The palm cover of a robot hand hides three finger drives and the thumb's base. Datum: stand axis, at the wrist block's underside; palm toward −y.

- Wrist block: x −31.2 to 33.2, its back at y 27.5, up to z 9.6. Its front is a curve through (−31.2, −4), (−24.8, −17.8), (−9.5, −27), (11.5, −32.2), (26.5, −29.8) and (33.2, −16). Under it a Ø51 boss, 5.5 high down to the Ø60 stand, has flats 24.4 from the axis at 180° and 212.5°. Screws go up at (−28, 14.5), (−23.6, −15.1), (30, 14.5), (30, −14.8).
- Inner plate: screws from behind at x, z (−36.5, 21) and (37.2, 43.5), through a face at y 24.5. The plate reaches from x −51.4 to 42.5, and the finger drives on it reach forward to y −4.8.
- Back cover: meets this one at y 29, with a 0.9 mm skirt lapping over it from y 27.2.
- Fingers: 22 thick, knuckles at y 9.8, x, z (27.5, 95), (−6, 90), (−38, 79.5); they fold 86° forward and swing 20° each way.
- Thumb: 22 thick, knuckle above (26, −29) at z 22, pointing to −y turned 20° toward +x, swinging 20° each way and folding 79° upward. Its two ball rods come out of the cover above it, up to z 38.

The cover goes on from the front, over the thumb's base. At most 115 wide; servos inside run warm; 200 a year.

This is a large, thin, free-form cover with little load, made 200 times a year: a print, standing on its floor. PETG bears the servos' warmth. Supports are needed in the thumb's hole and under two tabs.

The outside is lofted through six sections, 21 mm apart, and is about 101 mm wide. Walls are 1.4 mm across the palm and 2 mm at the sides.

The 2.4 mm floor has a slot open to the back, so the shell slides in round the wrist's boss and is then screwed up under the block. Two tabs on the sides meet the inner plate.

The thumb's hole is 30.5 × 32.6 mm, which leaves a 22 mm thumb room to swing, and lets its two ball rods out above it. The knuckle opening climbs from the −x side to the +x side, as the knuckles do. Both lips are rounded, R0.9 and R0.6. The back edge is stepped in by 1.1 mm, so the back cover's 0.9 mm skirt lies over it.

CAD program (FreeCAD, mm):

```python
"""Palm shell, in its place in the hand: z counts from the stand's foot, 40 below the wrist block's underside."""

import math
import FreeCAD as App
import Part
from FreeCAD import Vector

THUMB_SEAT = (26, -29)
PILOT_D = 2.0
CLEAR_D = 2.9
SCREW_GRIP, PILOT_DEPTH = 3, 6.5  # plastic under the head of a 2.5 x 8, and the hole behind it
WRIST_Z = 40
WRIST_BOSS_D = 51
BACK_Y = 27.5
PALM_TABS = [(-36.5, 61), (37.2, 83.5)]
TAB_R, TAB_L = 2.6, 9
SEAM_Y = 29
PALM_ROWS = [
    (37.6, [(-33, SEAM_Y), (-34, 12), (-33.5, -5.5), (-25.5, -22.5), (-9.5, -31.5), (11.5, -35), (29, -31.5), (36, -11.5), (36, 8), (35, SEAM_Y)]),
    (58.5, [(-42, SEAM_Y), (-42.5, 12.5), (-40, -3), (-28, -17), (-10, -26), (11.5, -32.5), (30, -28.5), (39, -11), (40.5, 8), (39.5, SEAM_Y)]),
    (79.5, [(-49, SEAM_Y), (-49.5, 13), (-48.2, -4.6), (-34, -12), (-11, -15), (12, -21), (29.5, -18.5), (41, -6.5), (43, 9), (42.5, SEAM_Y)]),
    (100.5, [(-53.5, SEAM_Y), (-54, 13.5), (-51.2, -2.8), (-37.5, -8), (-12, -8.5), (11.5, -10), (31, -10.5), (44.3, -5.2), (45.5, 11), (44.5, SEAM_Y)]),
    (121.5, [(-55, SEAM_Y), (-55.5, 13.5), (-52, -0.5), (-38, -7.5), (-12.5, -7.5), (12, -7.5), (31, -7.5), (43.8, -3.8), (45.5, 10.5), (45.5, SEAM_Y)]),
    (142.5, [(-55, SEAM_Y), (-55.5, 13.5), (-52, -0.5), (-38, -7.5), (-12.5, -7.5), (12, -7.5), (31, -7.5), (43, -3), (45, 10.5), (45, SEAM_Y)]),
]
PALM_Z, PALM_EDGE_R = PALM_ROWS[0][0], 2.5
RIM_R, THUMB_RIM_R = 0.9, 0.6  # the lips of the knuckle opening and of the thumb's hole are rounded
PALM_WALLS = (2, 2, 1.4, 1.4, 1.4, 1.4, 1.4, 1.4, 2, 2)  # at those points: thicker at the sides
LIP_Y = 27
LIP_STEP = 1.1
RIM_LINE = [(-60, 102), (-52, 103.2), (-41, 108), (-21, 116.3), (0, 122), (20, 125), (36, 126.5), (52, 127.3)]  # x, z of the knuckle opening's front edge
RIM_RISE = [(0, 0), (6, 0.8), (11.5, 2.8), (17.5, 7.2), (21.5, 13), (23, 20)]  # y, and how far the edge has climbed there
TOP_LINE = [(-60, 117), (-45, 124), (-30, 129.7), (-9, 136), (12, 140), (28, 141.7), (39, 141), (46, 137.5), (52, 131)]  # x, z of the back's top edge
THUMB_HOLE_ANGLE, THUMB_HOLE_W, THUMB_HOLE_SHIFT, THUMB_HOLE_Z = 25, 30.5, 0.5, (47, 79.6)
THUMB_HOLE_R = (14, 11, 4.5)  # at the bottom, at the top inside, at the top outside
PALM_SCREWS = [(-28, 14.5), (-23.6, -15.1), (30, 14.5), (30, -14.8)]  # under the wrist
BOSS_FLAT, BOSS_FLAT_ANGLES = 24.4, (180, 212.5)  # two flats on the wrist's boss leave the shell's floor an edge round the first two palm screws
CROWN_Y = 36.4


def spline(points, **options):
    curve = Part.BSplineCurve()
    curve.interpolate(points, **options)
    return curve.toShape()


def spline_profile(points, corners):
    """A spline through the points, closed by straight lines over the corners."""
    back = Part.makePolygon([points[-1]] + corners + [points[0]])
    return Part.Wire([spline(points)] + back.Edges)


def slot(start, end, r, way):
    """A solid with round ends about start and end, extruded along way."""
    along = (end - start).normalize() * r
    side = way.cross(end - start).normalize() * r
    outline = Part.Wire([
        Part.makeLine(start - side, end - side),
        Part.Arc(end - side, end + along, end + side).toShape(),
        Part.makeLine(end + side, start + side),
        Part.Arc(start + side, start - along, start - side).toShape(),
    ])
    return Part.Face(outline).extrude(way)


def beyond_flats(play):
    """What lies beyond the flats on the wrist's boss."""
    block = Part.makeBox(5, 80, 2 * WRIST_Z, Vector(BOSS_FLAT + play, -40, 0))
    return [block.rotated(Vector(0, 0, 0), Vector(0, 0, 1), angle) for angle in BOSS_FLAT_ANGLES]


def palm_section(k, inside):
    """The palm's outline in row k, or that of the room inside it, open to the back."""
    z, points = PALM_ROWS[k]
    (z0, under), (z1, over) = PALM_ROWS[max(k - 1, 0)], PALM_ROWS[min(k + 1, len(PALM_ROWS) - 1)]
    parameters = [float(i) for i in range(len(points))]
    outline = spline([Vector(x, y, z) for x, y in points], Parameters=parameters)
    spots = []
    for i, (x, y) in enumerate(points):
        wall = PALM_WALLS[i] if inside else 0
        inward = Vector(0, 0, 1).cross(outline.tangentAt(parameters[i]))
        lean = (Vector(*over[i], 0) - Vector(*under[i], 0)).dot(inward) / (z1 - z0)
        spot = Vector(x, y, z) + inward * (wall * math.hypot(1, lean))
        spots.append(Vector(spot.x, SEAM_Y + wall, z) if y == SEAM_Y else spot)
    return Part.Wire([spline(spots, Parameters=parameters), Part.makeLine(spots[-1], spots[0])])


def loft(sections):
    return Part.makeLoft(sections, True, False, False, 8)


def palm_body(inside=False):
    return loft([palm_section(k, inside) for k in range(len(PALM_ROWS))])


def above_top():
    """All that lies above the back's top edge."""
    y = CROWN_Y + 5
    edge = [Vector(x, y, z) for x, z in TOP_LINE]
    corners = [Vector(TOP_LINE[-1][0], y, 160), Vector(TOP_LINE[0][0], y, 160)]
    return Part.Face(spline_profile(edge, corners)).extrude(Vector(0, -90, 0))


def knuckle_opening():
    sections = []
    for x, z in RIM_LINE:
        edge = [Vector(x, -20, z), Vector(x, -10, z)] + [Vector(x, y, z + rise) for y, rise in RIM_RISE]
        corners = [Vector(x, RIM_RISE[-1][0], z + 50), Vector(x, -20, z + 50)]
        sections.append(spline_profile(edge, corners))
    return loft(sections)


def palm_room():
    room = palm_body(inside=True).cut(Part.makeBox(200, 200, WRIST_Z, Vector(-100, -100, 0)))
    for x, z in PALM_TABS:  # two tabs on the sides, which are screwed to the hand plate
        start = Vector(x, BACK_Y - SCREW_GRIP, z)
        end = start + Vector(math.copysign(12, x), 0, 0)
        room = room.cut(slot(start, end, TAB_R, Vector(0, -TAB_L, 0)))
    return room


def floor_slot():
    """The floor slides in round the wrist's boss."""
    room = slot(Vector(0, 0, PALM_Z), Vector(0, 40, PALM_Z), (WRIST_BOSS_D + 0.6) / 2, Vector(0, 0, WRIST_Z - PALM_Z))
    return room.cut(beyond_flats(0.3))


def between_edges(inset, y_from, y_to):
    """What lies between the palm's two back edges, that far inside them."""
    sections = []
    for z, points in PALM_ROWS:
        left, right = points[0][0] + inset, points[-1][0] - inset
        corners = [(left, y_from), (right, y_from), (right, y_to), (left, y_to), (left, y_from)]
        sections.append(Part.makePolygon([Vector(x, y, z) for x, y in corners]))
    return loft(sections)


def thumb_hole():
    height = THUMB_HOLE_Z[1] - THUMB_HOLE_Z[0]
    left, right = THUMB_HOLE_SHIFT - THUMB_HOLE_W / 2, THUMB_HOLE_SHIFT + THUMB_HOLE_W / 2
    hole = Part.makeBox(THUMB_HOLE_W, 45, height, Vector(left, 22 - 45, -height / 2))
    for x, z, r in [
        (left, -height / 2, THUMB_HOLE_R[0]),
        (right, -height / 2, THUMB_HOLE_R[0]),
        (left, height / 2, THUMB_HOLE_R[1]),
        (right, height / 2, THUMB_HOLE_R[2]),
    ]:
        middle = Vector(x, 22 - 45 / 2, z)
        corner = min(hole.Edges, key=lambda e: e.CenterOfMass.distanceToPoint(middle))
        hole = hole.makeFillet(r, [corner])
    hole.Placement = App.Placement(Vector(*THUMB_SEAT, sum(THUMB_HOLE_Z) / 2), App.Rotation(Vector(0, 0, 1), THUMB_HOLE_ANGLE))
    return hole


def skin(shape):
    """The palm's outer face: of the two largest, the one that reaches further to the front."""
    largest = sorted(shape.Faces, key=lambda f: f.Area)[-2:]
    return min(largest, key=lambda f: f.BoundBox.YMin)


step = Part.makeBox(200, 5, 200, Vector(-100, LIP_Y, PALM_Z))
step = step.cut(between_edges(LIP_STEP, LIP_Y - 1, SEAM_Y + 1))

shell = palm_body()
bottom_edges = [e for e in shell.Edges if e.CenterOfMass.z < PALM_Z + 0.01]
shell = shell.makeFillet(PALM_EDGE_R, [max(bottom_edges, key=lambda e: e.Length)])
shell = shell.cut(palm_room())
shell = shell.cut(step)
shell = shell.cut(knuckle_opening())
shell = shell.cut(above_top())
shell = shell.cut(thumb_hole())

longest = sorted(skin(shell).OuterWire.Edges, key=lambda e: e.Length)[-2:]
shell = shell.makeFillet(RIM_R, [max(longest, key=lambda e: e.CenterOfMass.z)])
face = skin(shell)
thumb_rim = [w for w in face.Wires if not w.isSame(face.OuterWire)][0]
shell = shell.makeFillet(THUMB_RIM_R, thumb_rim.Edges)

shell = shell.cut(floor_slot())
for x, y in PALM_SCREWS:
    shell = shell.cut(Part.makeCylinder(CLEAR_D / 2, WRIST_Z - PALM_Z, Vector(x, y, PALM_Z)))
for x, z in PALM_TABS:
    shell = shell.cut(Part.makeCylinder(PILOT_D / 2, PILOT_DEPTH, Vector(x, BACK_Y - SCREW_GRIP, z), Vector(0, -1, 0)))

result = shell
Part.show(result)
```
